A potentiometer must follow a servo's hollow output shaft through 180 degrees with no lost motion, and this piece joins the two. Measured up from the shaft's lower end, the hollow is 4.7 mm across to 4.4 mm; above that is a socket 4.24 mm across with two flats 3.14 mm apart, 1.8 mm deep. The potentiometer's 3 mm shaft, with flats 2 mm apart, comes in from below and ends at 1.8 mm. It is weak, must not be pushed hard sideways, and may sit slightly off the axis. The yearly number is 50,000, at -10 to 60 °C.

Clearance is the enemy here. The potentiometer's flats are 2.24 mm wide, so 0.05 mm of slack would let the shaft turn by about 1.3 degrees each way. The joint has to be sprung, and soft enough to forgive a small offset. Acetal springs well, slides on metal and moulds cheaply.

- The head is 4.3 mm across with flats 3.2 mm apart, 0.06 mm tight in the socket, and 1.8 mm long. A chamfer leads it in.
- Two prongs hang down 4.2 mm, ending 0.2 mm inside the shaft. They are 1.2 mm thick at the root, and their slot is narrow enough that each is bent by 0.04 mm when the flats enter.
- The slot opens toward the tips for the mould's draft, with a bevel that guides the shaft in.
- The gate lies in a groove 0.4 mm deep in one flat, so its mark cannot spoil the press fit.

The part in FreeCAD (millimetres):

```python
"""Coupler. Its origin lies in the root of the prongs."""

import math

import FreeCAD as App
import Part
from FreeCAD import Vector

DRAFT = 0.6
LEAD_IN = 0.3
COUPLER_D = 4.3
COUPLER_FLATS = 3.2
COUPLER_HEAD = 1.8
PRONG_L, PRONG_ENTRY, PRONG_SPRING = 4.2, 1.6, 0.04  # each prong is bent by PRONG_SPRING, and presses with about 5 N
COUPLER_GATE_W = 1.2  # a groove in one flat sinks the gate mark
GATE_RECESS = 0.4
POT_FLATS = 2


def coupler_section(z, less=0.0):
    r = (COUPLER_D - less) / 2
    x = (COUPLER_FLATS - less) / 2
    y = math.sqrt(r**2 - x**2)
    a, b, c, d = Vector(x, -y, z), Vector(x, y, z), Vector(-x, y, z), Vector(-x, -y, z)
    return Part.Wire([
        Part.LineSegment(a, b).toShape(),
        Part.Arc(b, Vector(0, r, z), c).toShape(),
        Part.LineSegment(c, d).toShape(),
        Part.Arc(d, Vector(0, -r, z), a).toShape(),
    ])


slope = math.tan(math.radians(DRAFT))

head = Part.Face(coupler_section(0)).extrude(Vector(0, 0, COUPLER_HEAD))
head = head.makeChamfer(LEAD_IN, [e for e in head.Edges if e.CenterOfMass.z > COUPLER_HEAD - 0.01])
prongs = Part.makeLoft([coupler_section(0), coupler_section(-PRONG_L, 2 * PRONG_L * slope)], True, True)
coupler = head.fuse(prongs)

gate = Part.makeBox(2 * GATE_RECESS, COUPLER_GATE_W, COUPLER_HEAD,
                    Vector(COUPLER_FLATS / 2 - GATE_RECESS, -COUPLER_GATE_W / 2, 0))
coupler = coupler.cut(gate)

root = POT_FLATS / 2 - PRONG_SPRING - (PRONG_L - PRONG_ENTRY + LEAD_IN) * slope
tip = root + PRONG_L * slope
half = [(root, 0), (tip, LEAD_IN - PRONG_L), (tip + LEAD_IN, -PRONG_L)]
outline = half + [(-y, z) for y, z in reversed(half)]
points = [Vector(-COUPLER_D, y, z) for y, z in outline]
slot = Part.Face(Part.makePolygon(points + points[:1])).extrude(Vector(2 * COUPLER_D, 0, 0))
coupler = coupler.cut(slot)

result = coupler
Part.show(result)
```
